The positive link current, 50 A, enters a power module at its left end and must cross the rectifier's card to the inverter. This conductor carries it, and one upper switch sits on it. Coordinates are in mm from the module's centre.

- The alumina card, 0.32 thick, spans x = -52.5 to -3.5 and reaches y = 23, its left corner cut 7.5 at 45°. Copper stays 1 from its edge.
- Six wires arrive at x = -50.3, y = 9.4 to 13.4. Six leave at x = -5.5, y = 13.7 to 17.8.
- The IGBT is 9 x 8 at (-16.6, 17.25), its diode 4 x 8 at (-9.1, 17.25).
- Other copper reaches y = 3.5 left of x = -46. It fills x = -43 to -37 up to y = 16, and x = -37 to -4.5 up to y = 11.5.

Gaps: 0.9 at least, with each piece placed within 0.05. 100,000 a year.

The rectifier's copper stands in the way, so the conductor goes round it: up the left edge, along the back, then into a wide field for the chips. It keeps 1 mm from other copper on the drawing, which leaves 0.9 mm after placing errors.

The left leg is 7.5 mm wide and takes the six terminal wires side by side. The strip along the back is 5 mm wide. The field is 31.5 x 9.5 mm; it gives the chips 0.75 mm of copper above and below, and room at its right end for the outgoing wires.

The narrowest place is the bend, where the card's cut corner takes copper away. A small bevel on the inner corner brings the width there from 3.9 to 4.2 mm: 50 / (4.24 x 0.3) = 39 A/mm², cooled by the alumina.

It is blanked from 0.3 mm oxygen-free copper, with 0.3 mm corner radii.

CAD program (build123d, mm):

```python
"""P1 feed."""

from build123d import *

FOIL_T = 0.3
FOIL_R = 0.3
P1_FEED = [(-51.5, 4.5), (-44, 4.5), (-44, 16.5), (-43.5, 17), (-36, 17), (-36, 12.5), (-4.5, 12.5), (-4.5, 22),
           (-44.5, 22), (-51.5, 15)]
outline = P1_FEED

with BuildPart() as island:
    with BuildSketch() as plan:
        Polygon(*outline, align=None)
        fillet(plan.vertices(), FOIL_R)
    extrude(amount=FOIL_T)

result = island.part
```
